- Side wall of a camera drone's electronics bay; keeps fingers and grass off the speed controllers.
- Datum: body centre, on the bay's floor; mm.
- Floor plate and roof plate are 20 apart. Both have 3 mm holes at (33, ±20).
- Motor wires fill the bay out to x = 31. The upper motors' wires enter at the corners, beyond y = ±26, where cooling air must also pass; the lower motors' wires rise through slots in the floor.
- A USB board, 18 wide and 1 thick, lies on the floor across the wall line at y = 0; its socket is 9 wide and reaches 4.2 up.
- The roof may bear down with up to 30 N a side.
- −10 to 40 °C outdoors. The same piece fits left and right; 600 a year.

Nothing here needs a screw: the wall is trapped between floor and roof. So it is exactly 20 mm high, with a tapered peg at both ends of two 3.5 mm square posts that drop into the plates' holes.

I sinter it from PA12, which needs no mould for 600 a year and builds the pegs in one with the wall. A wall 1.5 mm thick and 52 mm long has 50 mm² of section left beside its opening, so 30 N is only 0.6 MPa. It starts at x = 32, its posts at x = 31.25, both outside the wires, and it stops at y = ±26 to leave the corners open for wires and air.

At the floor an opening 18.6 mm wide and 5 mm high passes the board and its socket. Its upper corners slope. A band 0.8 mm thick runs along the upper half outside, raised over the middle.

The part in build123d (millimetres):

```python
"""Side cover."""

import math
from build123d import *

BAY = 20  # room between floor plate and roof plate
PEG_D = 2.7
PEG_TIP = 2
PEG_H = 2
WALL = 1.5  # printed covers
UP = (Align.CENTER, Align.CENTER, Align.MIN)
SIDE_COVER_X, SIDE_COVER_HALF, SIDE_COVER_PEG = 32, 26, (33, 20)
SIDE_COVER_BROW = [(11, 14), (15, 10), (SIDE_COVER_HALF, 10), (SIDE_COVER_HALF, BAY)]
BROW_T, PEG_POST = 0.8, 3.5
USB_OPENING = [(9.3, 0), (9.3, 2.5), (5.5, 5)]  # (y, z)


def corner(a, b, c, radius):
    """Start, middle and end of the arc that rounds the corner at b."""
    u, v = (a - b).normalized(), (c - b).normalized()
    half = math.radians(u.get_angle(v)) / 2
    run = radius / math.tan(half)
    return b + u * run, b + (u + v).normalized() * (radius / math.sin(half) - radius), b + v * run


def outline(points, radius=0):
    """A sketch through corners (x, y) or (x, y, own radius)."""
    at = [Vector(p[0], p[1]) for p in points]
    radii = [p[2] if len(p) > 2 else radius for p in points]
    arcs = [corner(at[i - 1], at[i], at[(i + 1) % len(at)], r) if r else (at[i],) * 3 for i, r in enumerate(radii)]
    with BuildSketch() as shape:
        with BuildLine():
            for arc, following, r in zip(arcs, arcs[1:] + arcs[:1], radii):
                if r:
                    ThreePointArc(*arc)
                if (following[0] - arc[2]).length > 1e-6:
                    Line(arc[2], following[0])
        make_face()
    return shape.sketch


def whole(half):
    """Half an outline, on the plus side of its first coordinate, completed by its mirror image."""
    return [*half, *((-p[0], *p[1:]) for p in reversed(half) if p[0])]


def side_plane(x):
    """For sketches in (y, z); it extrudes toward +x."""
    return Plane.YZ.offset(x)


def peg():
    with BuildPart() as part:
        Cone(PEG_D / 2, PEG_TIP / 2, PEG_H, align=UP)
    return part.part


def both_ends(length):
    return [Location((0, 0, length)), Location((0, 0, 0), (180, 0, 0))]


x, y = SIDE_COVER_PEG
with BuildPart() as cover:
    with BuildSketch(side_plane(SIDE_COVER_X)):
        with Locations((0, BAY / 2)):
            Rectangle(2 * SIDE_COVER_HALF, BAY)
        add(outline(whole(USB_OPENING)), mode=Mode.SUBTRACT)
    extrude(amount=WALL)
    with BuildSketch(side_plane(SIDE_COVER_X + WALL)):
        add(outline(whole(SIDE_COVER_BROW)))
    extrude(amount=BROW_T)
    with Locations((x, y, 0), (x, -y, 0)):
        Box(PEG_POST, PEG_POST, BAY, align=UP)
    with Locations((x, y, 0), (x, -y, 0)):
        with Locations(both_ends(BAY)):
            add(peg())

result = cover.part
```
